- Turns with the drive wheel of a small robot, so that a sensor can count how far the wheel has rolled.
- The tyre is 55 mm in diameter. One count may be 10 mm of travel at most.
- Datum: the wheel's axis and the hub's seat, which is 22 mm in diameter.
- Hub: a 9 mm neck through the disc, and M3 threads 8 mm either side of the axis.
- Sensor: infrared, reflective, aimed at 16.5 mm radius. Its face is 2.3 mm from the hub's seat, and it needs roughly 0.8 mm to the target.
- Behind the disc, 6 to 9.5 mm from the hub's seat, is a dark, dull wheel.
- The floor is 27.5 mm below the axis, with strips 3 mm high on it.
- Speed: about 120 rpm. No load. Indoors.
- Two a year.

A reflective sensor needs a strong change between pale and dark. White acetal gives the pale part, and plain windows show the dark wheel behind, so nothing has to be printed or painted. The disc is flat and is laser-cut in one pass.

Fifteen spokes and fifteen windows, 12° each, give 30 edges a turn, or 173/30 = 5.8 mm of travel. At the sensor's radius each is about 3.5 mm wide. The windows run from 13.5 to 19.5 mm radius, 3 mm either side of the sensor's aim.

A 1.5 mm ring outside them joins the spokes' ends and brings the diameter to 42 mm. That leaves 6.5 mm to the floor, clear of the strips.

The thickness is 1.5 mm, which puts the surface 0.8 mm from the sensor. The 9.2 mm bore centres on the neck with 0.1 mm a side, and two 3.4 mm holes take the screws.

CAD program (CadQuery, mm):

```python
"""Encoder disc."""

import cadquery as cq

m3_clear = 3.4
neck_d = 9
wheel_screws = [(-8, 0), (8, 0)]
disc_d, disc_t, disc_bore, spokes, window_in, window_out = 42, 1.5, neck_d + 0.2, 15, 13.5, 19.5

disc = (
    cq.Workplane("XY")
    .circle(disc_d / 2)
    .circle(disc_bore / 2)
    .pushPoints(wheel_screws)
    .circle(m3_clear / 2)
    .extrude(disc_t)
)
window = (
    cq.Workplane("XZ")
    .moveTo(window_in, 0)
    .rect(window_out - window_in, disc_t, centered=False)
    .revolve(180 / spokes, (0, 0, 0), (0, 1, 0))
)
windows = (
    cq.Workplane("XY")
    .polarArray(0, 0, 360, spokes)
    .eachpoint(lambda loc: window.val().moved(loc))
)

result = disc.cut(windows)
```
